The front casters of a robotic mower are plastic wheels, each made of two of these parts joined at the wheel's mid-plane, which is the datum. On each side a 607 ball bearing (19 mm outside, 6 mm wide) lies between 10.5 and 16.5 mm from the mid-plane, and a loose tube of 18 mm diameter keeps the two bearings apart. A soft tyre, 36 mm wide and a little under 70 mm in bore, has to be stretched on and held sideways. The axle is a 7 mm rod with a 9 mm washer outside the bearing, and its bent leg passes 37.5 mm from the mid-plane. One caster may carry 77 N, in wet grass and grit. Annual quantity: 200,000.

Splitting the wheel in the middle lets the bearings, the tube and the tyre go in before it closes. For this, both halves should come out of one mould. Around half of the joint's edge runs a tongue 1.5 mm high, and around the other half a rebate, so a half turned over fits its twin. They are then welded by ultrasound. The tongue clears the rebate by 0.05 mm at its side and 0.1 mm at its tip, so with flat faces alone nothing would gather the heat, and the joint would not weld soundly. The tongue's tip therefore carries a pointed ridge along its whole length, 0.5 mm high with a 90° point, of which 0.4 mm melts before the faces meet.

PP-GF30 can be welded, takes up hardly any water and is cheap. The rim wall is 2.6 mm thick and 70 mm across, which stretches the tyre, and a flange 1.6 mm high keeps it from creeping off sideways. A 2.5 mm web closes the wheel against grass.

The bearing's seat has eight flats, without draft and 0.1 mm tight, since a drafted bore would hold the bearing at one end only. The flats give a little and forgive the mould's spread. Over one bearing's projected area, 77 / (19 × 6) = 0.7 MPa is little, even if the flats carry it on narrower strips.

The model, in FreeCAD:

```python
"""Caster half. Half a caster wheel; two are welded tongue in rebate round the bearings and their spacer."""

import math
import FreeCAD as App
import Part
from FreeCAD import Vector


def circle_of(radius, count, first=0, centre=(0, 0)):
    turns = [math.radians(first + 360 * k / count) for k in range(count)]
    return [(centre[0] + radius * math.cos(t), centre[1] + radius * math.sin(t)) for t in turns]


THIN_COVE = 1.2
LEAD_IN = 0.5
TIGHT = 0.1
UP, CENTRE = Vector(0, 0, 1), [(0, 0)]
BEARINGS = {6002: (15, 20.4, 32, 9), 6901: (12, 15.8, 24, 6), 607: (7, 10.8, 19, 6)}  # bore, inner ring, outside, width
CASTER_HALF = 18
CASTER_BEAD = 35
CASTER_BEARING_Z = 10.5


def block(points, z0, z1):
    """A polygon at z0 that runs straight to z1."""
    corners = [Vector(x, y, z0) for x, y in points]
    return Part.Face(Part.makePolygon(corners + corners[:1])).extrude(UP * (z1 - z0))


def turned(points, start=0, sweep=360):
    """A profile (r, z) turned about the upright through the origin."""
    corners = [Vector(r, 0, z) for r, z in points]
    face = Part.Face(Part.makePolygon(corners + corners[:1]))
    face.rotate(Vector(0, 0, 0), UP, start)
    return face.revolve(Vector(0, 0, 0), UP, sweep)


def cut_lead_ins(solid, places, mouth, way, d, size=LEAD_IN):
    """Chamfers the mouths of bores that run up (way 1) or down (-1) from there."""
    for x, y in places:
        solid = solid.cut(Part.makeCone(d / 2 + size, d / 2 - size, 2 * size, Vector(x, y, mouth), UP * way))
    return solid


def cut_bush_seats(solid, places, mouth, end, d, tight=TIGHT):
    """Eight-sided seats without draft, whose flats grip pressed bushes and bearings."""
    corner = (d - tight) / 2 / math.cos(math.pi / 8)
    for p in places:
        solid = solid.cut(block(circle_of(corner, 8, 22.5, p), mouth, end))
    return cut_lead_ins(solid, places, mouth, math.copysign(1, end - mouth), d + 0.6)


side, seat = CASTER_HALF, CASTER_BEARING_Z
part = turned([(7, seat + 6), (7.1, side + 3.5), (8.6, side + 3.5), (8.8, side + 1.5), (15.3, side + 1.5), (15.6, side + 5), (17.4, side + 5), (17.8, side + 1.5), (26, side + 1.5), (27.5, side + 2.3), (33.5, side + 2),
               (CASTER_BEAD + 1.6, side + 1), (CASTER_BEAD + 1.6, side), (CASTER_BEAD, side), (CASTER_BEAD - 0.2, 0), (CASTER_BEAD - 2.6, 0), (CASTER_BEAD - 2.9, side - 1), (12.2, side - 1), (12, seat - 2),
               (7, seat - 2)])
coves = [e for e in part.Edges if isinstance(e.Curve, Part.Circle) and abs(e.Curve.Center.z - (side - 1)) < 0.01]
part = part.makeFillet(THIN_COVE, coves)
part = cut_bush_seats(part, CENTRE, seat - 2, seat + 6, BEARINGS[607][2])
ridge = turned([(CASTER_BEAD - 2.6, 0), (CASTER_BEAD - 1.5, 0), (CASTER_BEAD - 1.5, -1.5), (CASTER_BEAD - 1.55, -1.5), (CASTER_BEAD - 2.05, -2), (CASTER_BEAD - 2.55, -1.5), (CASTER_BEAD - 2.6, -1.5)],
               start=3, sweep=174)  # the ridge on the tongue's tip melts in the weld
part = part.fuse(ridge).removeSplitter()
rebate = turned([(CASTER_BEAD - 4, -1), (CASTER_BEAD - 1.45, -1), (CASTER_BEAD - 1.45, 1.6), (CASTER_BEAD - 4, 1.6)], start=182, sweep=176)
part = part.cut(rebate).removeSplitter()

result = part
Part.show(result)
```
